Needed at 3,000 a year: the larger gear of a right-angle pair, with ratio 2.92, that runs both ways, half immersed in oil. Its pinion has 13 teeth, module 3 at the outer end, 20° pressure angle, a 35° left-hand spiral, shift +0.3 and an 18 mm face; the two axes cross at 90°. From that crossing point, the wheel's shaft offers a seat of 30.05 mm from 11 to 49 mm, between a pinion's end face and a 40 mm ring, with a key 8 mm wide that stands 3 mm high. Another shaft, 82 mm thick, runs parallel at 102.23 mm. The wheel passes on 334 N m at the peak.

The neighbouring shaft leaves a radius of 102.2 - 41 = 61 mm. With 38 right-hand teeth at module 3 the wheel is 115 mm across, which clears it by 3.7 mm.

The seat is longer than the toothed rim, so the hub, 46 mm across, fills all 38 mm and keeps the wheel square. A web 13 mm thick joins it to the rim. The recess in front of the web is forged, with 3 mm fillets in its floor, so that little steel has to be cut away there.

The bore is 30 H6 and goes on warm. With the bore at its upper limit the fit is 0.037 mm tight and holds about 400 N m at a friction of 0.12; the key backs it up. At the keyway's corners 4.3 mm of hub remain, and about 2.3 mm at the front end, where the hub tapers. The steel is 20MnCr5, case-hardened after the spiral teeth and their rounded roots are milled. The bore is then ground, and the wheel is lapped with its pinion.

CAD program (CadQuery, mm):

```python
"""Bevel wheel."""

import cadquery as cq
from math import acos, asin, atan, cos, log, pi, radians, sin, tan

FINAL_PINION = dict(teeth=14, module=2.5, helix=15, shift=0.4, width=60)  # of the bevel wheel's hand: its thrust opposes the wheel's larger one
BEVEL_PINION = dict(teeth=13, mate=38, spiral=-35, shift=0.3)
BEVEL_WHEEL = dict(teeth=38, mate=13, spiral=35, shift=-0.3)
BEVEL_MODULE, BEVEL_FACE, BEVEL_ADDENDUM, BEVEL_DEDENDUM = 3, 18, 0.8, 0.97
PRESSURE_ANGLE, BACKLASH = 20, 0.07  # off each tooth: 0.14 on the pitch circles of a pair
CONE_DISTANCE = BEVEL_MODULE * (BEVEL_PINION["teeth"] ** 2 + BEVEL_WHEEL["teeth"] ** 2) ** 0.5 / 2
KEYS = {16: (5, 5, 20, 3, 2.3), 22: (6, 6, 25, 3.5, 2.8), 28: (8, 7, 18, 4, 3.3), 30: (8, 7, 32, 4, 3.3), 50: (14, 9, None, 5.5, 3.8),
        75: (20, 12, 50, 7.5, 4.9)}  # DIN 6885: width, height, length, depth in the shaft, depth in the hub
JOURNAL = 30
HUB_END = 49
HUB_START = FINAL_PINION["width"] - HUB_END
BEVEL_HUB_R = 23
BEVEL_BACK = 30
FORGE_R = 3


def turned(profile):
    """A body of revolution about z from (radius, height) corners."""
    return cq.Workplane("XZ").polyline(profile).close().revolve(360, (0, 0, 0), (0, 1, 0))


def keyed_bore(d, start, end, edge=1):
    """A hub's chamfered bore with its keyway toward +x."""
    r = d / 2
    bore = turned([(0, start), (r + edge, start), (r, start + edge), (r, end - edge), (r + edge, end), (0, end)])
    keyway = cq.Workplane(origin=(0, 0, start)).box(r + KEYS[d][4], KEYS[d][0], end - start, centered=(False, True, False))
    return bore.union(keyway)


def bevel_angles(gear):
    """Pitch, tip and root cone, in radians."""
    pitch, unit = atan(gear["teeth"] / gear["mate"]), BEVEL_MODULE / CONE_DISTANCE
    return pitch, pitch + unit * (BEVEL_ADDENDUM + gear["shift"]), pitch - unit * (BEVEL_DEDENDUM - gear["shift"])


def bevel_rim(gear):
    """The toothed rim's corners (radius, height from the apex): under the toe, toe, heel, under the heel."""
    pitch, tip, root = bevel_angles(gear)
    under, toe = root - 0.02, CONE_DISTANCE - BEVEL_FACE
    return [(d * sin(a) / cos(a - pitch), d * cos(a) / cos(a - pitch)) for d, a in ((toe, under), (toe, tip), (CONE_DISTANCE, tip), (CONE_DISTANCE, under))]


def bevel_flank(gear, distance, cone, side):
    """A point on one side of a spiral tooth gap with spherical involute flanks; in mid face a tooth lies on +x."""
    teeth, pitch, middle = gear["teeth"], bevel_angles(gear)[0], CONE_DISTANCE - BEVEL_FACE / 2
    pressure = atan(tan(radians(PRESSURE_ANGLE)) / cos(radians(gear["spiral"])))
    base = asin(sin(pitch) * cos(pressure))
    half = (pi / 2 - 2 * gear["shift"] * tan(pressure) + BACKLASH / BEVEL_MODULE) / teeth

    def involute(cone):
        cone = max(cone, base)
        return acos(cos(cone) / cos(base)) / sin(base) - acos(tan(base) / tan(cone))

    def ray(distance, cone, beside=0):
        turn = pi / teeth + tan(radians(gear["spiral"])) * log(distance / middle) / sin(pitch) + beside
        return cq.Vector(sin(cone) * cos(turn), sin(cone) * sin(turn), cos(cone))

    beside, centre = side * (half + involute(cone) - involute(pitch)), ray(distance, pitch)
    flank = ray(distance / ray(distance, cone, beside).dot(centre), cone, beside)
    return flank * (distance / flank.dot(centre))


def bevel_section(gear, distance):
    """A gap's outline at this distance from the apex: down one flank, through the fully rounded root, up the other flank."""
    _, tip, root = bevel_angles(gear)
    foot = root + (BEVEL_DEDENDUM - BEVEL_ADDENDUM) * BEVEL_MODULE / CONE_DISTANCE
    cones = [foot + (tip + 0.02 - foot) * k / 6 for k in range(7)]
    left, right = (cq.Edge.makeSpline([bevel_flank(gear, distance, cone, side) for cone in cones[::side]]) for side in (-1, 1))
    bottom = cq.Edge.makeSpline(
        [left.endPoint(), bevel_flank(gear, distance, root, 0), right.startPoint()],
        tangents=[left.tangentAt(1), right.tangentAt(0)],
    )
    return cq.Wire.assembleEdges([left, bottom, right, cq.Edge.makeLine(right.endPoint(), left.startPoint())])


def bevel_gap(gear):
    return cq.Solid.makeLoft([bevel_section(gear, CONE_DISTANCE + 3 - (BEVEL_FACE + 6) * (1 - k / 6)) for k in range(7)])


def bevel_wheel_profile():
    rim = bevel_rim(BEVEL_WHEEL)
    return [(BEVEL_HUB_R - 2, HUB_START), (BEVEL_HUB_R + 3, rim[0][1]), *rim, (rim[3][0] - 5, BEVEL_BACK), (BEVEL_HUB_R + 3, BEVEL_BACK), (BEVEL_HUB_R, BEVEL_BACK + 3), (BEVEL_HUB_R, HUB_END)]


blank = turned([(0, HUB_START), *bevel_wheel_profile(), (0, HUB_END)])
blank = blank.edges("%CIRCLE").edges(">>Z[2]").fillet(FORGE_R)  # the floor of the forged recess

gap = bevel_gap(BEVEL_WHEEL)
gaps = [gap.rotate(cq.Vector(0, 0, 0), cq.Vector(0, 0, 1), 360 * i / BEVEL_WHEEL["teeth"]) for i in range(BEVEL_WHEEL["teeth"])]
wheel = cq.Workplane(obj=blank.val().cut(*gaps))

result = wheel.cut(keyed_bore(JOURNAL, HUB_START, HUB_END))
```
